A heavy chamber lid swings on a vertical steel sleeve of 95 diameter. A sprung finger latches it, and this bracket ties the finger to the sleeve. Measure x outward from the sleeve's surface, y sideways from the finger's middle and z up from the sleeve's lower end, in mm.

1. The finger is 16 wide and tilts by 6 degrees on a 5 m6 pin at x = 10, z = 50. Its flat back needs a stop at x = 3.
2. A spring at z = 65 pushes the finger's tail outward with 11 N. A thumb must reach that tail at the top.
3. A push on the lid loads the finger sideways with 1.1 kN, 38 below z = 0. The pin must not take this.
4. A microswitch lies against one side at y = 13, with M4 screws at x = 6, z = 5 and 16.
5. The sleeve is mild steel. 25 a year.

The side load decides the shape: a channel whose two cheeks embrace the finger. It is 16.1 mm wide, so the finger meets a cheek before it loads the pin. The cheeks are 4.95 mm thick and reach to x = 16.

Since the load acts 38 mm below the bracket, the foot of a cheek takes about 1.8 kN. If only its lowest 20 mm work, it bends with about 140 MPa, within S235's 235.

The 3 mm web behind is both the finger's stop and the spring's seat. Above z = 58 the cheeks slope back and bare the tail for the thumb. The pin's holes are reamed to 4.98 mm to grip it, and one cheek is tapped M4 for the switch.

I mill it from bar and weld it on, as S235 joins the sleeve without trouble. Its flat back touches the round sleeve along the middle, and the welds fill the 1.8 mm gaps at its edges. They can move the cheeks by more than the finger's 0.05 mm of play on each side, so I leave 0.5 mm of stock in the channel, and mill it to size and ream the pin's holes after welding.

The model, in CadQuery:

```python
"""Latch bracket. A channel on the sleeve, whose cheeks take the finger's side load. Here x runs inward, so the brief's x values are negative."""

import cadquery as cq

DOWEL_FIT = 4.98  # reamed under size, to grip a 5 m6 dowel


def grid(us, vs):
    return [(u, v) for u in us for v in vs]


FINGER_HALF = 8
LATCH_PIVOT = (-10, 50)
LATCH_HALF = 13
LATCH_BACK = -3
LATCH_TOP = 72
LATCH_PLAY = 0.05
LATCH_SWITCH_SCREWS = grid([-6], (5, 16))

bracket = (
    cq.Workplane("XZ")
    .polyline([(0, 0), (0, LATCH_TOP), (LATCH_BACK - 1, LATCH_TOP), (-16, 58), (-16, 0)])
    .close()
    .extrude(LATCH_HALF, both=True)
)

channel = (
    cq.Workplane("XY")
    .box(LATCH_BACK + 16, 2 * (FINGER_HALF + LATCH_PLAY), LATCH_TOP, centered=(False, True, False))
    .translate((-16, 0, 0))
)
dowel_hole = cq.Workplane("XZ").center(*LATCH_PIVOT).circle(DOWEL_FIT / 2).extrude(LATCH_HALF, both=True)
switch_holes = cq.Workplane("XZ").pushPoints(LATCH_SWITCH_SCREWS).circle(4 / 2).extrude(-LATCH_HALF)

result = bracket.cut(channel).cut(dowel_hole).cut(switch_holes)
```
